Until its nuts are tight, a processor cooler can rock and bend the socket's contacts, so a hand-worked catch at each corner holds it to the socket's frame; this is the left-hand one, 10,000 a year. Its axle lies on the cooler's flange under a clip that covers 4.5 mm either side of the middle, which is the datum: the flange ends 2.2 mm to the left, and the frame's lug starts 8 mm to the left with its underside 7.5 mm below the axle. The nut, 8.6 mm across, stands 7.8 mm forward, rises to 19.5 mm above the axle and needs a key from above while the catch is closed. The clip's cheeks, 11.8 mm over their outer faces, carry 1.3 mm cams about 7 mm up for the catch to spring over, and its stops allow a lean of 37° toward the nut when closed and upright when open; a tug of 10 N must hold.

Catch, hinge, spring and finger loop can all be one bent wire: 1 mm stainless spring steel 301, formed on a CNC bender with inner radii of at least 1.5 mm.

On the clip the legs stand 12.8 mm apart, so their inner sides run on the cheeks. One leg ends free, 2.5 mm above the axle, which lets it spring over its cam. Bent square, it would only touch its cheek. To press on it, the leg is bent 4° further in, so 94° instead of 90° at the crossbar, which brings its end 21 x tan 4° = 1.5 mm inward. The program draws the wire as it is made, before the clip spreads it.

The loop reaches 23.5 mm. Leaning 37°, its crossbar lies 14.3 mm forward and clears the raised nut by 1.7 mm, so the key goes through the loop.

Outside the flange the wire drops 8.5 mm and turns 4 mm outward. The foot's top is then 8 mm below the axle, 0.5 mm under the lug. When closed, the foot hangs straight below the axle, so a tug does not swing it open. With 10 N at the foot's end the axle bends hardest at the flange's edge: 10 x (10.4 − 2.2) / 0.098 = 837 MPa, about half the strength of spring wire.

The part in FreeCAD (millimetres):

```python
"""Left wire."""

from math import asin, atan2, cos, degrees, hypot, radians, sin, tan
import FreeCAD as App
import Part
from FreeCAD import Vector

DRAFT = 0.6
CAGE_TAB_W = 5
CAGE_POST_H = 6.7
WIRE_D, WIRE_R, WIRE_SPAN, WIRE_REACH, WIRE_Y, WIRE_DROP, WIRE_FOOT, WIRE_TOP_R = 1, 2, 12.8, 23.5, 7.8, 8.5, 4, 4.5
WIRE_PRELOAD = 4  # degrees that the free leg is bent further in than it sits on the clip
WIRE_Z = WIRE_D / 2


def wire_stop(height):
    """The angle from upright at which the wire meets a corner of the clip's stop, at this height from its axle."""
    across = WIRE_Y - CAGE_TAB_W / 2 + abs(height) * tan(radians(DRAFT))
    return degrees(atan2(across, abs(height)) - asin(WIRE_D / 2 / hypot(across, height)))


WIRE_LEAN = wire_stop(CAGE_POST_H - WIRE_Z)


def wire_corners(hand):
    """The anti-tilt wire from its free leg over the loop and along its axle to the foot, with each bend's radius."""
    x, leg = hand * WIRE_SPAN / 2, Vector(0, sin(radians(WIRE_LEAN)), cos(radians(WIRE_LEAN)))
    inward = (WIRE_REACH - 2.5) * tan(radians(WIRE_PRELOAD))
    corners = [
        Vector(x - hand * inward, 0, 0) + leg * 2.5,
        Vector(x, 0, 0) + leg * WIRE_REACH,
        Vector(-x, 0, 0) + leg * WIRE_REACH,
        Vector(-x, 0, 0),
        Vector(x, 0, 0),
        Vector(x, 0, -WIRE_DROP),
        Vector(x + hand * WIRE_FOOT, 0, -WIRE_DROP),
    ]
    return corners, (WIRE_TOP_R, WIRE_R, WIRE_R, WIRE_R, WIRE_R)


hand = -1

corners, radii = wire_corners(hand)

# An arc begins and ends one radius from a square corner, and a little further from the free leg's sharper one
edges = []
start = corners[0]
for before, corner, after, radius in zip(corners, corners[1:], corners[2:], radii):
    along, onward = (corner - before).normalize(), (after - corner).normalize()
    half_turn = along.getAngle(onward) / 2
    setback = radius * tan(half_turn)
    bend_start = corner - along * setback
    bend_middle = corner + (onward - along).normalize() * (radius / cos(half_turn) - radius)
    bend_end = corner + onward * setback
    edges.append(Part.LineSegment(start, bend_start).toShape())
    edges.append(Part.Arc(bend_start, bend_middle, bend_end).toShape())
    start = bend_end
edges.append(Part.LineSegment(start, corners[-1]).toShape())
path = Part.Wire(edges)

profile = Part.Wire(Part.makeCircle(WIRE_D / 2, corners[0], corners[1] - corners[0]))
wire = path.makePipeShell([profile], True, False)

result = wire
Part.show(result)
```
